Front half of a floating coupling: it is clamped to the end of a neck and pulls a tool plate back through a dished plastic washer. Heights are from the floor of the recess in which it works.

- Recess: 24 mm across, 10 mm deep. Nothing may stand out of it, and the coupling shifts 1.5 mm in any direction.
- Neck: 9 mm diameter, its end at height 1 mm.
- Screw: M6, head 10 mm across and 6 mm high, clamping with about 5 kN.
- Washer: 17 mm across, 11 mm bore, dish radius 20, reaching out to 15.3 mm diameter. The coupling rocks in it by 0.7 degrees.
- Pull 105 N. End play in the coupling is 0.03 mm, held within 0.01 mm either way, and this part shares in it.
- Indoors, 0 to 50 °C.
- One per unit, 2,000 units a year.

Height is short: 10 mm of recess, less 1 for the neck's end and 6 for the screw head, leaves 3. The disc is 2.5 mm thick, so the head stays 0.5 mm under the face.

A plate this thin, under 5 kN between a screw head and a 9 mm neck, should be strong steel. I turn it from hardened and tempered 42CrMo4 bar and zinc plate it.

A flat land 9 mm across bears on the neck. From its edge a dome of radius 20 falls back 1.6 mm to the rim and matches the washer's dish. Land and dome are cut in one chucking, because the step between them goes straight into the end play.

The outside is 18 mm. That covers the whole dish when the coupling rocks, and leaves 1.5 mm to the recess wall at full shift. The hole is 6.4 mm, with a small countersink under the head.

The part in CadQuery (millimetres):

```python
"""Coupling disc. The land that bears on the neck lies at z = 0."""

import math
import cadquery as cq

LEAD_IN = 0.3
DOME_R = 20
DISC_D, DISC_T, DISC_CHAMFER = 18, 2.5, 0.2
DISC_HOLE = 6.4
NECK_D = 9
DOME_CENTRE = math.sqrt(DOME_R**2 - (NECK_D / 2) ** 2)  # beyond each end of the neck


def dome_fall(d):
    """How far the coupling's domes have fallen back from the neck's end at diameter d."""
    return DOME_CENTRE - math.sqrt(DOME_R**2 - (d / 2) ** 2)


land, rim = (NECK_D / 2, 0), (DISC_D / 2, dome_fall(DISC_D))
mid_d = (NECK_D + DISC_D) / 2
disc = (
    cq.Workplane("XZ")
    .moveTo(*land)
    .lineTo(0, 0)
    .lineTo(0, DISC_T)
    .lineTo(DISC_D / 2 - DISC_CHAMFER, DISC_T)
    .lineTo(DISC_D / 2, DISC_T - DISC_CHAMFER)
    .lineTo(*rim)
    .threePointArc((mid_d / 2, dome_fall(mid_d)), land)
    .close()
    .revolve(360, (0, 0, 0), (0, 1, 0))
    .faces(">Z")
    .workplane(origin=(0, 0, DISC_T))
    .cskHole(DISC_HOLE, DISC_HOLE + 2 * LEAD_IN, 90)
)

result = disc
```
